When power fails, a loaded slide may coast to its end at 800 mm/s. This part backs the buffer that catches it.

- Energy is 4.5 J, taken in about 5 mm of squeeze.
- The bought buffer is 42 mm wide, 9 mm high and 18 mm long. Two M3 screws, 28 mm apart, pass through it. Its middle must stand 16.5 mm above the slide's bed, square to the travel.
- The bed is 5 mm aluminium plate and can be tapped.
- A cover lies 22 mm above the bed.
- There is room for 23 mm either side of the buffer's middle, and 24 mm behind the buffer.
- 1,200 are needed a year.

If the buffer acts like a spring, the peak force is 2 × 4.5/0.005 = 1,800 N. At 16.5 mm height it tries to tip the stop with 30 N m, so I want a solid block and not a bent bracket.

It is milled from 6061, 42 x 16 x 21 mm. The face matches the buffer's width and supports its full height. Two blind M3 threads hold the buffer.

Two M4 screws go down through the middle of the 16 mm depth. About the rear edge their lever is 8 mm, so each takes 30/0.008/2 = 1.9 kN. That asks for good screws, well tightened. Their heads sink into counterbores 5.5 mm deep and stay clear of the cover, which is 1 mm above the block.

CAD program (CadQuery, mm):

```python
"""Y stop. Holds a buffer square to the saddle's end."""

import math
import cadquery as cq

PAD = (42, 9, 18)
PAD_PITCH = 28
Y_STOP = (PAD[0], 16, 21)
Y_STOP_SCREW_X = 6
Y_PAD_Z = 16.5
CLEARANCE = {4: 4.5}
COUNTERBORE = {4: 7.6}


def tapped(m, core, depth, deep):
    """A blind tapped hole's solid, from its mouth at the origin down along -Y."""
    tip = deep + core / 2 / math.tan(math.radians(59))
    return (
        cq.Workplane("XY")
        .polyline([(0, 0), (m / 2, 0), (m / 2, -depth), (core / 2, -depth), (core / 2, -deep), (0, -tip)])
        .close()
        .revolve(360, (0, 0), (0, 1))
    )


w, d, h = Y_STOP
stop = (
    cq.Workplane("XY")
    .box(w, d, h, centered=(True, True, False))
    .faces(">Z")
    .workplane(origin=(0, 0, h))
    .pushPoints([(-Y_STOP_SCREW_X, 0), (Y_STOP_SCREW_X, 0)])
    .cboreHole(CLEARANCE[4], COUNTERBORE[4], 5.5)
)

pad_hole = tapped(3, 2.5, depth=6, deep=6.9)
for x in (-PAD_PITCH / 2, PAD_PITCH / 2):
    stop = stop.cut(pad_hole.translate((x, d / 2, Y_PAD_Z)))

result = stop
```
